- Job: close the foot of a hollow forearm and fix it to a stand. Datum: forearm axis, top of the stand at z 0.
- Stand: flat, with M3 threads 4 mm long, in holes 6.5 deep, at (±14, ±20), and a lead duct 16 x 24 centred on (16, 0).
- Forearm shell: oval, 2 mm thick. Inside half-axes 36 (x) by 38.5 (y) at z 0, growing to 39.1 by 41 at z 13.5.
- Two 2.9 x 9.5 tapping screws come through the shell at z 8, near (39, -8.7) and (34.5, 21). Their heads seat 0.8 under the skin.
- A removable cover on the -x side is located by two 3 x 14 steel pins along x, at y ±34.5 and z 10, with their outer ends at x -22.
- Load: 10 N of weight and 0.7 N m of tipping.
- 5 needed a year, for indoor use.

Everything here screws or plugs into one oval plate with a rim, which prints in PLA on its underside without support.

The floor is 4 mm thick. The head of an M3 x 8 countersunk screw sits 0.15 under its top, so the screw reaches 4.15 into the stand, through all 4 mm of thread. The tipping moment, shared by two screws over 28 mm, is 0.7 / 0.028 / 2 = 13 N each, so four are ample.

The rim is 13.5 high and 8.8 wide, and stands 0.2 inside the shell. It is that wide for the tapping screws: their tips reach 10.3 under the skin, so about 8 mm bites. A solid block would hold no better and print longer.

At the two pins the rim is cut back to a flat at x -14. Each pin sits 6 mm deep there and stands 8 mm out for the cover. Printed holes this small come out uneven, so they are drilled to 3.05 and the pins glued in. The lead opening matches the stand's duct, with R4 corners.

The part in CadQuery (millimetres):

```python
"""End cap. Closes the foot of the forearm."""

import math
import cadquery as cq

SNUG = 0.2  # between pieces that are pushed together or glued
CLEAR_D = 3.3
PILOT_D = 2.3
SINK_D = 6.7  # ISO 10642 M3
FOOT_SCREWS = [(sx * 14, sy * 20) for sx in (-1, 1) for sy in (-1, 1)]
DUCT_AT, DUCT_SIZE = (16, 0), (16, 24)  # the leads' way through end cap and stand
ARM_ROWS = [(0, 38, 40.5), (25, 43.5, 45), (50, 47.5, 48.5), (72, 49, 50), (90, 49, 50), (104, 47, 49), (148, 37, 44),
            (202, 27, 36.5), (228, 24.5, 34), (256.5, 24, 32.5), (286, 23.5, 31)]
WALL = 2
DOWEL_Y, DOWEL_Z, DOWEL_END, DOWEL_L, DOWEL_FLAT = 34.5, 10, -22, 14, -14
END_CAP_T, END_CAP_H, END_CAP_RIM = 4, 13.5, 9
SHELL_SCREW_Z, SHELL_SCREW_ANGLES = 8, (-12, 30)
PIN_SEAT = 3.05


def sin(angle):
    return math.sin(math.radians(angle))


def cos(angle):
    return math.cos(math.radians(angle))


def girth(height):
    """Half depth and half width of the forearm, on curves through its rows that never overshoot them."""
    k = max(i for i, row in enumerate(ARM_ROWS[:-1]) if i == 0 or row[0] <= height)
    step = ARM_ROWS[k + 1][0] - ARM_ROWS[k][0]
    t, sizes = (height - ARM_ROWS[k][0]) / step, []
    for column in (1, 2):
        rates = [(b[column] - a[column]) / (b[0] - a[0]) for a, b in zip(ARM_ROWS, ARM_ROWS[1:])]
        slopes = [rates[0], *(2 * p * q / (p + q) if p * q > 0 else 0 for p, q in zip(rates, rates[1:])), rates[-1]]
        a, b = ARM_ROWS[k][column], ARM_ROWS[k + 1][column]
        sizes.append(a + (b - a) * t * t * (3 - 2 * t) + step * t * (1 - t) * ((1 - t) * slopes[k] - t * slopes[k + 1]))
    return sizes


def arm_section(height, inset):
    """An oval through twelve points, the first at 60 degrees."""
    depth, width = girth(height)
    points = [cq.Vector((depth - inset) * cos(a), (width - inset) * sin(a), height) for a in range(60, 420, 30)]
    return cq.Wire.assembleEdges([cq.Edge.makeSpline(points, periodic=True, parameters=list(range(13)))])


def arm(low, high, inset=0.0):
    """The forearm's body between two heights, so far under its skin."""
    count = max(round((high - low) / 13), 2)
    sections = [arm_section(low + (high - low) * k / count, inset) for k in range(count + 1)]
    return cq.Workplane(obj=cq.Solid.makeLoft(sections))


def on_arm(height, angle):
    """The plane on the skin at an angle round the forearm: z level and outward, y up."""
    depth, width = girth(height)
    nx, ny = cos(angle) / depth, sin(angle) / width
    return cq.Plane(origin=(depth * cos(angle), width * sin(angle), height), xDir=(-ny, nx, 0), normal=(nx, ny, 0))


cap = arm(0, END_CAP_H, WALL + SNUG).cut(arm(END_CAP_T, END_CAP_H, WALL + END_CAP_RIM))

# a flat for each dowel
flat = (
    cq.Workplane("XY")
    .box(DOWEL_FLAT + 60, 60 - (DOWEL_Y - 2.5), 20 - (DOWEL_Z - 2.5), centered=False)
    .translate((-60, DOWEL_Y - 2.5, DOWEL_Z - 2.5))
)
cap = cap.cut(flat).cut(flat.mirror("XZ"))

duct = cq.Workplane("XY").center(*DUCT_AT).rect(*DUCT_SIZE).extrude(END_CAP_T).edges("|Z").fillet(4)
cap = cap.cut(duct)

cap = (
    cap.copyWorkplane(cq.Workplane("XY", origin=(0, 0, END_CAP_T)))
    .pushPoints(FOOT_SCREWS)
    .cskHole(CLEAR_D, SINK_D + 0.3, 90)
)

for angle in SHELL_SCREW_ANGLES:
    pilot = cq.Workplane(on_arm(SHELL_SCREW_Z, angle)).workplane(offset=-0.8).circle(PILOT_D / 2).extrude(-12)
    cap = cap.cut(pilot)

dowels = (
    cq.Workplane("YZ", origin=(DOWEL_END - 6, 0, DOWEL_Z))
    .pushPoints([(-DOWEL_Y, 0), (DOWEL_Y, 0)])
    .circle(PIN_SEAT / 2)
    .extrude(6 + DOWEL_L)
)
result = cap.cut(dowels)
```
